A welding wire reel has two sheet flanges, 3 mm thick, with their inner faces 104 mm apart. Six rungs between them form the core that a 25 kg wire basket hangs on. With 40 reels a year that makes 240 rungs.

Both flanges have 6.6 mm holes on a 282 mm circle, one for each rung. The basket's bore may be as small as 295 mm, and it must slide over the rungs freely. The inner flange stays on for good. The outer one comes off by hand for every new coil and is held by M6 hand screws in every other rung; they reach up to 9 mm past the flange. The reel turns slowly and the whole coil may rest on one rung. All six should be the same piece, so that nobody can mix them up.

Diameter follows from the basket. On a 282 mm circle a 12 mm bar gives a core of 294 mm, so even the smallest bore of 295 mm slides on. The rung is S355 bar, turned to 104 mm from shoulder to free end so that both are square and all six are equally long; otherwise the outer flange would wobble.

One end has an M6 thread 12 mm deep for the hand screw. The other end has a spigot, 10 mm across and 10 mm long, beyond the 104 mm. It goes through a 10.2 mm hole in the inner flange and is welded all round at the back. A hole does not centre a plain 12 mm end, and the smallest basket leaves only 0.5 mm a side; the spigot puts the rung in its place without a fixture. Only three threads are used, but tapping all six keeps a single part.

With both flanges on, 250 N in the middle of a rung that has a hand screw gives 250 × 104 / 4 = 6.5 N m, or 38 MPa in a 12 mm bar. That is low for S355, which also welds well and takes zinc together with the flange.

The three rungs without a screw, and all six while the outer flange is off for a new coil, are held by the inner flange alone. A new coil slides on over the free ends, and there its 250 N gives 250 × 104 = 26 N m. The bar takes that at 153 MPa, but a plain end with a plug weld 6.6 mm across would see 920 MPa there, about four times the yield of S235: a rung could break off and drop the coil. The 10 mm spigot sees 265 MPa at its shoulder and at most 280 MPa at its weld, 6 mm further back. S235 would bend at that; S355 yields at 355 MPa.

The flange's designer is asked to make the inner flange a piece of its own, of S355, 6 mm thick, with 10.2 mm holes for the rungs: one of its 20 mm wide spokes, if it took the 26 N m alone, would see 867 MPa at 3 mm, but 217 MPa at 6 mm. The added 3 mm go on its back, so the 104 mm between the flanges stay, and the spigot stands out 4 mm for its weld. The outer flange keeps its 3 mm and its 6.6 mm holes. The spigot does not enter a 6.6 mm hole, so rung and inner flange must change together.

The part in CadQuery (millimetres):

```python
"""Reel rung."""

import cadquery as cq

PITCH = {4: 0.7, 5: 0.8, 6: 1, 8: 1.25, 10: 1.5, 12: 1.75, 16: 2, 20: 2.5}
CORE = {4: 3.3, 5: 4.2, 6: 5, 8: 6.8, 10: 8.5, 12: 10.2, 16: 14}
REEL_W = 104
RUNG_D = 12
RUNG_THREAD = 12
RUNG_SPIGOT_D = 10  # in a 10.2 hole of the inner flange
RUNG_SPIGOT_L = 10  # through 6 mm of flange, and 4 mm for the weld


def drilled(d, depth):
    """Blind holes that end in the drill's point."""
    return (
        cq.Workplane("XZ")
        .polyline([(0, 0), (d / 2, 0), (d / 2, -depth), (0, -depth - 0.3 * d)])
        .close()
        .revolve(360, (0, 0), (0, 1))
    )


def tapped(d, depth):
    """Blind threads, drilled three pitches deeper."""
    bore = cq.Workplane("XY").circle(d / 2).extrude(-depth)
    return bore.union(drilled(CORE[d], depth + 3 * PITCH[d]))


def make_reel_rung():
    """Its spigot is welded all round at the inner flange's back; three hand screws hold the outer flange, which comes off for a new coil."""
    return (
        cq.Workplane("XY")
        .circle(RUNG_D / 2)
        .extrude(REEL_W / 2, both=True)
        .faces("<Z")
        .workplane()
        .circle(RUNG_SPIGOT_D / 2)
        .extrude(RUNG_SPIGOT_L)
        .cut(tapped(6, RUNG_THREAD).translate((0, 0, REEL_W / 2)))
    )


result = make_reel_rung()
```
